A robot's neck is raised by an actuator that pulls a lever through a rod. The neck must sink by its own weight only, so that it never traps a hand with the actuator's force. This part joins rod and lever.

- Lever: 10 mm thick, with an eye of 10 mm radius and a 6 mm pin through it.
- Pin: 20 mm between its head and its clip.
- Rod: M6, in line with the pull, with a lock nut.
- Pull: up to 500 N.
- If the neck is held up while the actuator runs out its full 40 mm stroke, the lever must feel no push.
- The lever turns by 26 degrees relative to this part.
- Side walls stand 20 mm from the centre plane on both sides.
- Indoors, 20 a year, and adjustable in length at assembly.

The link has to pull but never push, so the pin runs in a slot. It is 6.2 mm wide with 40 mm between its end centres, the actuator's whole stroke. In lifting, the pin lies at the outer end; if a hand holds the neck, the fork slides past the pin.

The blank is 20 x 16 mm 6061 bar, 80 mm long, as wide as the pin allows. A 10.4 mm gap takes the lever and leaves two cheeks of 4.8 mm. The gap reaches 55 mm behind the pin: with the pin 40 mm back, the eye's 10 mm radius still has 5 mm to the gap's floor, and 1.8 mm to where the floor's 3.2 mm corner radii begin.

Beside the slot, four strips of 4.9 x 4.8 mm carry the pull: 500 / 94 = 5.3 MPa. Beyond its end 6 mm of metal remains. The solid foot, 16 mm long, is tapped M6 right through, so the rod can be screwed in or out to set the length and then locked by its nut. The rod's end must stay inside the foot: if it stands 5 mm into the gap, it can strike the lever's eye and push the neck down.

CAD program (CadQuery, mm):

```python
"""Neck fork. From the lever's pin back along -z."""

import cadquery as cq

LEVER_T = 10
PIN_D = 6
STROKE = 40
NECK_FORK_H, NECK_FORK_NOSE, NECK_FORK_GAP, NECK_FORK_BASE, NECK_FORK_SLOT = 16, 9, 55, 16, 6.2

CLEVIS_W = 20
NECK_FORK_FOOT = NECK_FORK_GAP + NECK_FORK_BASE
NECK_FORK_THREAD = 6

gap = (
    cq.Workplane("XY", origin=(0, 0, -NECK_FORK_GAP))
    .box(LEVER_T + 0.4, 2 * NECK_FORK_H, 2 * NECK_FORK_GAP, centered=(True, True, False))
    .edges("|Y and <Z")
    .fillet(3.2)
)

slot = (
    cq.Workplane("YZ")
    .center(0, -(STROKE + NECK_FORK_SLOT - PIN_D) / 2)
    .slot2D(STROKE + NECK_FORK_SLOT, NECK_FORK_SLOT, 90)
    .extrude(CLEVIS_W, both=True)
)

result = (
    cq.Workplane("XY", origin=(0, 0, -NECK_FORK_FOOT))
    .box(CLEVIS_W, NECK_FORK_H, NECK_FORK_NOSE + NECK_FORK_FOOT, centered=(True, True, False))
    .cut(gap)
    .cut(slot)
    .faces("<Z")
    .workplane(origin=(0, 0, -NECK_FORK_FOOT))
    .hole(NECK_FORK_THREAD)
)
```
